- Carries one drive wheel's shaft on a motorised walker and lines it up with the gear motor behind the side plate. 40 a year.
- Datum: the side plate's outer face, distances outward along the axle.
- Side plate: 4 mm thick, hole of 50.4 mm, four holes of 7 mm on a 62 mm square.
- Gearbox: 80 mm square, against the plate's inner face; pilot 40 mm across and 3 mm long; four M6 threads on the same square.
- Shaft coupling: 30 mm across, from 0 to 50 mm.
- Two sealed bearings, 35 mm outside and 11 mm wide, at 51 to 62 and 76 to 87 mm.
- A flat cap keeps the outer bearing; its three 4.5 mm holes lie on a 46 mm circle.
- Wheel: inner face at 95 mm, middle at 115 mm, carrying about 600 N.
- Indoors, wiped down.

The wheel hangs outside its bearings, so what matters is that both bearing seats and the gearbox pilot share one axis. I turn the bracket from 6061 so that these diameters are cut true to one another, then mill the flange to the gearbox's 80 mm square.

A 50 mm spigot enters the plate, and a 40 mm recess in its end takes the pilot. The gearbox is therefore centred by the bracket, not by the plate's looser hole. The bore is 31 mm over the coupling, 0.5 mm clear all round, then steps to 35 mm for the bearings. The step lies at 50.8 mm, leaving 0.2 mm of end play.

With 600 N at the wheel, the outer bearing sees 600 × 58.5 / 25 = 1.4 kN. The 56 mm barrel is hardly stressed; its 10.5 mm wall is there for the cap's three M4 threads. The 16 mm flange takes long M6 screws that clamp bracket, plate and gearbox together.

CAD program (build123d, mm):

```python
"""End bracket."""

import math
from functools import cache
from build123d import *

SIDES = (-1, 1)  # left, right
Z = Vector(0, 0, 1)
PITCH = {3: 0.5, 4: 0.7, 5: 0.8, 6: 1, 8: 1.25, 10: 1.5, 12: 1.75}
LEAD_IN = 0.5
PLATE_T = 4
GEARBOX = 80
GEARBOX_HOLES = 62
PILOT_D = 40
BEARING_D = 35
BEARING_AT = (51, 76)
HOUSING_D, HOUSING_L, HOUSING_FLANGE, HOUSING_SPIGOT, HOUSING_BORE = 56, 87, 16, 50, 31
CAP_SCREW_R = 23


def polygon(points):
    """A face through corners (x, y) or (x, y, radius)."""
    spots, ends = [Vector(*p[:2]) for p in points], []
    for k, p in enumerate(points):
        here = spots[k]
        if len(p) < 3 or not p[2]:
            ends.append((here, None, here))
            continue
        a, b = (spots[k - 1] - here).normalized(), (spots[(k + 1) % len(spots)] - here).normalized()
        half = math.acos(a.dot(b)) / 2
        run = p[2] / math.tan(half)
        ends.append((here + a * run, here + (a + b).normalized() * (p[2] / math.sin(half) - p[2]), here + b * run))
    edges = []
    for (start, middle, end), following in zip(ends, ends[1:] + ends[:1]):
        if middle is not None:
            edges.append(Edge.make_three_point_arc(start, middle, end))
        if (following[0] - end).length > 1e-6:
            edges.append(Edge.make_line(end, following[0]))
    face = Face(Wire(edges))
    return face if face.normal_at().Z > 0 else -face


def outline(points, mode=Mode.ADD):
    add(polygon(points), mode=mode)


def grid(u, v):
    return [(a * u / 2, b * v / 2) for a in SIDES for b in SIDES]


def polar(r, angle):
    return r * math.cos(math.radians(angle)), r * math.sin(math.radians(angle))


def rod(points, way, d, length, mode=Mode.ADD):
    add([Solid.make_cylinder(d / 2, length, Plane(origin=p, z_dir=way)) for p in points], mode=mode)


def drill(points, way, d, depth):
    rod(points, way, d, depth, Mode.SUBTRACT)


def blind_thread(points, way, m, depth):
    """A tapped hole, with its core drilled three pitches deeper."""
    drill(points, way, m, depth)
    drill(points, way, round(m - PITCH[m] + 0.01, 1), depth + 3 * PITCH[m])


SPIGOT_L = PLATE_T - 0.5
END_BRACKET = [(PILOT_D / 2 + LEAD_IN, -SPIGOT_L), (HOUSING_SPIGOT / 2 - LEAD_IN, -SPIGOT_L), (HOUSING_SPIGOT / 2, LEAD_IN - SPIGOT_L), (HOUSING_SPIGOT / 2, 0), (54, 0), (54, HOUSING_FLANGE),
               (HOUSING_D / 2, HOUSING_FLANGE), (HOUSING_D / 2, HOUSING_L - LEAD_IN), (HOUSING_D / 2 - LEAD_IN, HOUSING_L), (BEARING_D / 2 + LEAD_IN, HOUSING_L),
               (BEARING_D / 2, HOUSING_L - LEAD_IN), (BEARING_D / 2, BEARING_AT[0] - 0.2), (HOUSING_BORE / 2, BEARING_AT[0] - 0.2), (HOUSING_BORE / 2, 3 - SPIGOT_L),
               (PILOT_D / 2, 3 - SPIGOT_L), (PILOT_D / 2, LEAD_IN - SPIGOT_L)]
CAP_SCREWS = [polar(CAP_SCREW_R, a) for a in (90, 210, 330)]


@cache
def make_end_bracket():
    """Carries the wheel's two bearings, and centres the gearbox by its pilot."""
    with BuildPart() as bracket:
        with BuildSketch(Plane.XZ):
            outline(END_BRACKET)
        revolve(axis=Axis.Z)
        with BuildSketch(Plane.XY.offset(-PLATE_T)):
            RectangleRounded(GEARBOX, GEARBOX, 8)
        extrude(amount=HOUSING_L + PLATE_T, mode=Mode.INTERSECT)
        drill(grid(GEARBOX_HOLES, GEARBOX_HOLES), Z, 7, HOUSING_FLANGE)
        blind_thread([(*p, HOUSING_L) for p in CAP_SCREWS], -Z, 4, 9)
    return bracket.part


result = make_end_bracket()
```
